Thirteen motor and earth leads, the thickest 10 mm, rise through the middle of a robot's swing joint; this fixed tube guides them and keeps the joint's grease out. Heights count upward from the underside of the base's ceiling, where the tube is mounted: a 50 mm H7 bore, with a 50 × 2 mm O-ring in a step 55.4 mm across and 1.6 mm deep at its mouth, centres it up to 24 mm, parts with 54 mm bores surround it above that, some turning at 1,250 rpm, a 50 × 72 × 8 lip seal in the turret runs on it from 133 to 141 mm, and the turret's roof ends at 147 mm. The ceiling offers four M5 threads on a 66 mm circle and room for 82 mm across, both tube ends take rubber bushes made for a 42 mm bore, and 400 are needed a year.

The seal decides the outside and the bushes the inside. I turn the tube from C45 at 49.96 mm, which slides into the 50 mm bore and leaves 2 mm all round to the turning parts. The 42 mm bore leaves a 4 mm wall. The leads fill about 400 of its 1,385 mm², so they can twist as the turret swings.

A flange 80 mm across and 5 mm thick takes the four screws and stays inside the 82 mm. Flange and tube are one piece, so nothing can leak between them, and the flange squeezes the O-ring by a fifth, which closes the joint with the ceiling. The tube stands 150 mm above its seat, 3 mm clear of the roof, so that grease or dirt lying there doesn't run in.

The seal's track is ground after turning, since a turned surface would wear the lip. The tube comes up into the seal from below, against a lip that points down toward the grease. A 0.5 mm chamfer, as on the tube's other edges, is too small for that: it would take 1 mm off the diameter, where a lip seal on a 50 mm shaft needs about 3.5 mm, so the edge could fold or cut the lip. The chamfer at the top is therefore 5 mm long at 20° to the axis, which leaves 46.3 mm at the top and starts 4 mm above the seal. The end face is still 1.7 mm wide, enough for the rubber bush to sit on. Blackening protects the rest.

The part in CadQuery (millimetres):

```python
"""Cable tube."""

import math
import cadquery as cq

LEAD = 0.5  # lead-in chamfer
SLIP = 0.04  # comes off a spigot that slides into its bore
CLEAR = {3: 3.4, 4: 4.5, 5: 5.5, 6: 6.6, 8: 9, 10: 11, 16: 18}

TUBE_SEAL = (50, 72, 8)
SEAL_LEAD, SEAL_LEAD_ANGLE = 5, 20  # the top's chamfer, which opens the seal's lip: its length, and its angle to the axis

flange_r, bottom = 80 / 2, -5
tube_r, top = (TUBE_SEAL[0] - SLIP) / 2, 150
bore_r = 42 / 2
slope = math.tan(math.radians(SEAL_LEAD_ANGLE))

# flange and tube, as (radius, z)
piece = (
    cq.Workplane("XZ")
    .polyline([
        (bore_r + LEAD, bottom),
        (flange_r - LEAD, bottom),
        (flange_r, bottom + LEAD),
        (flange_r, -LEAD),
        (flange_r - LEAD, 0),
        (tube_r, 0),
        (tube_r, top - SEAL_LEAD),
        (tube_r - SEAL_LEAD * slope, top),
        (bore_r + LEAD, top),
        (bore_r, top - LEAD),
        (bore_r, bottom + LEAD),
    ])
    .close()
    .revolve(360, (0, 0), (0, 1))
)

# screw holes
result = (
    piece.faces("<Z")
    .workplane(origin=(0, 0, bottom))
    .polarArray(66 / 2, 45, 360, 4)
    .hole(CLEAR[5])
)
```
